Needed: the rubber body of a pump diaphragm, which bonds a PTFE film, a cloth ply and a steel insert into one piece and seals its rim. Heights count from the joint between cover and air housing, positive toward the liquid. The film, 115 mm across, has its back at +3.0 mm at hub and rim; the ply, 113 mm across, has its front at -1.5 mm at the hub and +0.3 mm at the rim. Both dip toward the air in a ring-shaped fold at 40.5 mm radius. The insert's flange, 48 mm across and 3.5 mm thick with six 8 mm holes, lies on the ply. The cover's flat seat is 119 mm across and 3.5 mm deep round a 94 mm chamber; the housing has a groove 7 mm wide and 3 mm deep on a 110 mm circle. The liquid reaches 23 bar, the hub moves up to 16 mm, 8 mm to each side, and it runs at 5 to 55 °C. 2,000 a year.

The film keeps solvent off the rubber, so the rubber can be NBR, chosen for flexing. At 70 Shore A it is firm enough to seal. It is compression moulded with film, ply and insert lying in the mould, and cures onto all three.

Between film and ply the rubber follows their fold. It covers the flange by 1 mm and runs through the six holes, which locks the insert in.

At the rim two features lie behind the ply. A heel, from 47 mm radius out to the bead, reaches 0.8 mm past the joint: the rim is 4.3 mm thick in a 3.5 mm seat, so it is squeezed 19% and presses the film onto the cover. Outside it a 6 mm round bead holds the cloth's edge. It reaches 4 mm down into the 3 mm groove, whose extra width takes the displaced rubber. The mould parts at the bead's middle.

The model, in CadQuery:

```python
"""Diaphragm. The rubber between face and ply; it runs through the insert's holes."""

from math import cos, radians, sin, tan
import cadquery as cq


def polar(r, degrees):
    return r * cos(radians(degrees)), r * sin(radians(degrees))


CHAMBER_DEEP = 16
WET_D = 94
BEAD_CIRCLE = 110
BEAD_D = 6
BEAD_Z = -1
RIM_SEAT_DEEP = 3.5
HUB_BACK, FILM_T, PLY_T, DIAPHRAGM_R, PLY_R = -2, 0.5, 0.5, 57.5, 56.5
DISH_R, DISH_RIM, SHOULDER, SHOULDER_R, FOLD = 25, 28, (33, 0.5), 5.5, (40.5, -7.4)  # the fold hangs toward the air, as the liquid presses it
BACK = [(0, HUB_BACK), (DISH_R, HUB_BACK), (DISH_RIM, SHOULDER[1]), SHOULDER, FOLD, (47.5, -0.2), (DIAPHRAGM_R, -0.2)], [1.5, 1.5, SHOULDER_R, 7, SHOULDER_R]  # corners, radii
FRONT = [(0, RIM_SEAT_DEEP), (34, RIM_SEAT_DEEP), (FOLD[0], -3.3), (47, RIM_SEAT_DEEP), (DIAPHRAGM_R, RIM_SEAT_DEEP)], [8.5, 4, 8.5]
RIM_SQUEEZE = 0.8  # the rim, of 70 Shore A, is this much thicker than its seat: it seals the liquid inside the bead
INSERT_D, INSERT_T, INSERT_EDGE, INSERT_BOSS = 48, 3.5, 1, 20
INSERT_HOLES, INSERT_HOLE_D = [polar(17, a) for a in range(0, 360, 60)], 8


def below(corners, radii, lift=0):
    """The round body under one of the diaphragm's lines, given in r and z."""
    points = [cq.Vector(r, z + lift) for r, z in corners]
    area = cq.Workplane("XZ").moveTo(points[0].x, points[0].y)
    for before, corner, after, radius in zip(points, points[1:], points[2:], radii):
        back, on = (before - corner).normalized(), (after - corner).normalized()
        reach = radius / tan(back.getAngle(on) / 2)  # from the corner to the ends of its arc
        start, end = corner + back * reach, corner + on * reach
        area = area.lineTo(start.x, start.y).tangentArcPoint((end.x, end.y), relative=False)
    return (
        area.lineTo(points[-1].x, points[-1].y)
        .lineTo(DIAPHRAGM_R, -CHAMBER_DEEP)
        .lineTo(0, -CHAMBER_DEEP)
        .close()
        .revolve(360, (0, 0), (0, 1))
    )


def make_diaphragm_face():
    """PTFE film, etched on its back: all that the liquid touches."""
    return below(*FRONT).cut(below(*FRONT, -FILM_T))


def make_diaphragm_ply():
    """Rubberised polyamide cloth, which carries the pressure. It runs from behind the insert's flange into the bead."""
    reach = (
        cq.Workplane("XY", origin=(0, 0, -CHAMBER_DEEP))
        .circle(PLY_R)
        .circle(INSERT_BOSS / 2)
        .extrude(2 * CHAMBER_DEEP)
    )
    return below(*BACK, PLY_T).cut(below(*BACK)).intersect(reach)


def diaphragm_outside():
    bead = (
        cq.Workplane("XZ")
        .moveTo(BEAD_CIRCLE / 2, BEAD_Z)
        .circle(BEAD_D / 2)
        .revolve(360, (0, 0), (0, 1))
    )
    # a heel behind the ply, from the fold to the bead
    heel = (
        cq.Workplane("XZ")
        .moveTo(WET_D / 2, -RIM_SQUEEZE)
        .rect((BEAD_CIRCLE - WET_D) / 2, RIM_SQUEEZE, centered=False)
        .revolve(360, (0, 0), (0, 1))
    )
    return below(*FRONT).cut(below(*BACK)).union(bead).union(heel)


def make_diaphragm_insert():
    """It holds the diaphragm back against the air; the ply bends round its flange's rear edge."""
    boss = cq.Workplane("XY", origin=(0, 0, HUB_BACK)).circle(INSERT_BOSS / 2).extrude(PLY_T)
    flange = (
        cq.Workplane("XY", origin=(0, 0, HUB_BACK + PLY_T))
        .circle(INSERT_D / 2)
        .extrude(INSERT_T)
        .faces("<Z")
        .edges()
        .fillet(INSERT_EDGE)
        .faces(">Z")
        .workplane()
        .pushPoints(INSERT_HOLES)
        .hole(INSERT_HOLE_D)
    )
    return flange.union(boss)


rubber = diaphragm_outside()
for inlay in (make_diaphragm_face(), make_diaphragm_ply(), make_diaphragm_insert()):
    rubber = rubber.cut(inlay)

result = rubber
```
